A pool cleaner's soft valve has to lift out as one unit. This part carries it. Depths are measured down from the top of the body's neck.

- Neck bore 48.8 mm; everything must pass it. Below the neck the body's bore is wider: 52.6 mm at 21 deep, 57.4 mm at 146. A nut with 51.8 mm of room presses a washer down on whatever lies on the neck's rim.
- Valve: a silicone tube whose mouth has a groove 35 mm across, from 151 to 154 deep. From 39 to 134 deep it is flattened, 48 mm wide, and spreads to 50.8 mm at each pulse. It goes in from the top.
- A 44.4 mm clip ring on the valve's upper end rests at 12 deep and must not drop further. A 39.4 mm bush comes down to 9.6 deep.
- Below, a funnel narrows from 57 mm at 146 deep to 42 mm at 155.5.

When the valve shuts, about four times a second, suction pushes it up with 55 N. Chlorinated water, no sun. 60,000 a year.

The valve's folds are wider than any sleeve that fits the neck, so the sleeve has to open for them. Two slots, about 20 mm wide and 98 mm long, let the folds spread at each pulse.

At the neck the sleeve is 48.4 mm outside, and toward the bottom it slims to about 43 mm. Walls are 1.9 mm. Beside the slots some 175 mm² remains, so 55 N gives 0.3 MPa. ABS is enough for that, out of the sun.

At the bottom a ring with a 34 mm bore snaps into the mouth's groove. A 0.8 mm ledge 12 mm down carries the clip ring. At the top a flange, 51.4 mm across and 2 mm thick, lies on the neck's rim and passes the push to the nut.

It is injection moulded as one piece, and the mould's two halves also form the slots. The bore widens upward throughout, so one long core draws out of the top.

The part in OpenSCAD (millimetres):

```openscad
// Cartridge. It holds both ends of the diaphragm, and takes the 55 N with which suction pushes on the shut waist to the nut.
// z runs up, and the top of the body's neck is at z = 181; sizes named _S are heights on z.

$fn = 180;

NECK_TOP_S = 181;
NECK_BORE_R = 24.4;
HEAD_R = 25.7;                  // the cartridge's flange, which the nut clamps on the neck
HEAD_THICK = 2;
RACE_S = NECK_TOP_S + HEAD_THICK;
CARTRIDGE_R = NECK_BORE_R - 0.2;
CARTRIDGE_WALL = 1.9;
MOUTH_RING_S = [27, 30];
LEDGE_S = 169;
LEDGE = 0.8;
CARTRIDGE_BORE = [[19.4, MOUTH_RING_S[1]], [20.3, 42], [CARTRIDGE_R - CARTRIDGE_WALL - LEDGE, LEDGE_S]];
FOLD_SLOT = 20;                 // the waist's folds spread through these, to R25.4 when it shuts
FOLD_SLOT_S = [47, 145];
MOUTH_GROOVE_R = 17;

// What a drafted wall leans over that depth.
function lean(depth, angle) = depth * tan(angle);

low = MOUTH_RING_S[0];
high = MOUTH_RING_S[1];
neck = CARTRIDGE_BORE[0];
knee = CARTRIDGE_BORE[1];
ledge = CARTRIDGE_BORE[2];
bore = CARTRIDGE_R - CARTRIDGE_WALL;

module shell() {
    rotate_extrude()
        polygon([
            [MOUTH_GROOVE_R, low],
            [neck[0] + 1.2, low + 0.2],
            [neck[0] + CARTRIDGE_WALL, low + 1.2],
            [knee[0] + CARTRIDGE_WALL, knee[1]],
            [ledge[0] + CARTRIDGE_WALL, LEDGE_S - 5],
            [CARTRIDGE_R, LEDGE_S - 1],
            [CARTRIDGE_R, NECK_TOP_S],
            [HEAD_R, NECK_TOP_S],
            [HEAD_R, RACE_S - 0.3],
            [HEAD_R - 0.3, RACE_S],
            [bore + 0.6, RACE_S],
            [bore + 0.13, RACE_S - 0.5],
            [bore, LEDGE_S],
            ledge,
            knee,
            neck,
            [MOUTH_GROOVE_R + 0.6, high]
        ]);
}

// A slot through the wall on +x, with rounded corners, widening outward by 3 degrees a side.
module slot(start = 15, radius = 8) {
    depth = HEAD_R - start;
    translate([start, 0, 0])
        rotate([90, 0, 90])
            hull()
                for (x = [-FOLD_SLOT / 2 + radius, FOLD_SLOT / 2 - radius],
                     y = [FOLD_SLOT_S[0] + radius, FOLD_SLOT_S[1] - radius])
                    translate([x, y, 0])
                        cylinder(h = depth, r1 = radius, r2 = radius + lean(depth, 3));
}

difference() {
    shell();
    for (turn = [0, 180])
        rotate([0, 0, turn])
            slot();
}
```
